Centre piece of a robot's gripper head: it joins the force sensor above to everything below and around it. z counts down from the sensor's face, x and y from its axis.
- Sensor: 64 mm across, four M4 threads, 8 mm deep, on a 55 mm circle, at 45° to the sides.
- Gripper: seats at z 70 with four M3 screws on 16 x 32 mm.
- Two signal modules, 32 mm wide and 62 mm long, on neighbouring sides, -y and +x, centred at z 37, each with four M3 screws on 24 x 14 mm and plugs at its back.
- Camera bracket on a third side, -x, with two M5 screws at y -10, z 16 and 40. A groove in its back brings the camera's lead to y 0, z 28.
- Leads from sensor, gripper, modules and camera meet inside and must be plugged by hand.
- It carries under 1 kg, plus a setting push of 50 N.
- We make 60 a year.

Five of this part's six faces are seats, and they must be square to each other. I mill it from a 6061 block, 56 x 56 x 70 mm. The load is small, so the connections set the size.

A 30 mm bore from the top makes a chamber 60 mm deep for the leads. A 14 mm hole goes on through the floor to the gripper. Each module has an 18 mm hole behind it for its plugs, and the camera's lead enters by a 10.5 mm hole.

The sensor screws come from below. Their heads sit only 24 mm under the top, at the end of 8 mm wells, so M4 x 30 screws reach 6 mm into the sensor; screws through the full height would have to be 76 mm long. The wells lie in the corners, with about 4.5 mm of metal to the sides. Module threads are 6 mm deep and the bracket's 8 mm. The upright edges are rounded to 4 mm.

The part in FreeCAD (millimetres):

```python
"""Head block. Z = 0 is the sensor's face, and Z points up here, so the brief's depths are negative."""

import math
import FreeCAD as App
import Part
from FreeCAD import Vector

X, Y, Z = Vector(1, 0, 0), Vector(0, 1, 0), Vector(0, 0, 1)
HERE, CENTRE = App.Placement(), ((0, 0),)
REAR = App.Placement(Vector(), App.Rotation(Y, -90))
RIGHT = App.Placement(Vector(), App.Rotation(X, 90))
DOWN = App.Placement(Vector(), App.Rotation(X, 180))
METRIC = {  # ISO 261, ISO 273, ISO 4762
    3: {"pitch": 0.5, "clearance": 3.4, "counterbore": 6},
    4: {"pitch": 0.7, "clearance": 4.5, "counterbore": 8},
    5: {"pitch": 0.8, "clearance": 5.5, "counterbore": 9.5}}
SENSOR_PCD = 49
BLOCK_W, BLOCK_H = 56, 70
GRIPPER_SCREWS = (16, 32)
MODULE_Z, MODULE_SCREWS = -37, (24, 14)
BRACKET_SCREWS = [(-10, -16), (-10, -40)]
CAMERA_LEAD_Z = -28
LEAD_HOLE = 10.5
PLUG_HOLE = 14
MODULE_HOLE = 18


def polar(radius, angle):
    return radius * math.cos(math.radians(angle)), radius * math.sin(math.radians(angle))


def ring(diameter, count, start=0):
    """The points of a bolt circle."""
    return [polar(diameter / 2, start + 360 * k / count) for k in range(count)]


def grid(dx, dy):
    """The corners of a rectangle."""
    return [(i * dx / 2, j * dy / 2) for i in (-1, 1) for j in (-1, 1)]


def bore(shape, d, z0, z1, at=HERE, points=CENTRE):
    """Cuts cylinders from z0 to z1 along the Z of a place."""
    for x, y in points:
        cylinder = Part.makeCylinder(d / 2, abs(z1 - z0), Vector(x, y, min(z0, z1)))
        shape = shape.cut(cylinder.transformed(at.toMatrix()))
    return shape


def tapped(shape, size, face, depth, at=HERE, points=CENTRE):
    """Blind threads down from a face, drilled three pitches deeper."""
    pitch = METRIC[size]["pitch"]
    shape = bore(shape, size, face, face - depth, at, points)
    return bore(shape, size - pitch, face - depth, face - depth - 3 * pitch, at, points)


def counterbored(shape, size, top, head_seat, bottom, at=HERE, points=CENTRE):
    """Clearance holes with a sunk seat for a cap screw."""
    shape = bore(shape, METRIC[size]["counterbore"], top, head_seat, at, points)
    return bore(shape, METRIC[size]["clearance"], head_seat, bottom, at, points)


def head_block_faces():
    """Where the two signal modules sit on the head block."""
    return [App.Placement(Vector(), App.Rotation(Z, angle))
            * App.Placement(Vector(0, -BLOCK_W / 2, MODULE_Z), App.Rotation()) * RIGHT
            for angle in (0, 90)]


half = BLOCK_W / 2
head = Part.makeBox(BLOCK_W, BLOCK_W, BLOCK_H, Vector(-half, -half, -BLOCK_H))
head = head.makeFillet(4, [e for e in head.Edges if abs(e.Length - BLOCK_H) < 1e-6])
head = bore(head, 30, 0, -BLOCK_H + 10)
head = counterbored(head, 4, -BLOCK_H, -24, 0, points=ring(SENSOR_PCD + 6, 4, 45))
head = tapped(head, 3, BLOCK_H, 7, DOWN, grid(*GRIPPER_SCREWS))
for face in head_block_faces():
    head = tapped(head, 3, 0, 6, face, grid(*MODULE_SCREWS))
    head = bore(head, MODULE_HOLE, 0, -half, face)
head = bore(head, LEAD_HOLE, 0, -half, App.Placement(Vector(-half, 0, CAMERA_LEAD_Z), REAR.Rotation))
head = bore(head, PLUG_HOLE, 0, -BLOCK_H)
head = tapped(head, 5, half, 8, App.Placement(Vector(), App.Rotation(Z, -90)) * RIGHT,
              [(-y, z) for y, z in BRACKET_SCREWS])

result = head.removeSplitter()
Part.show(result)
```
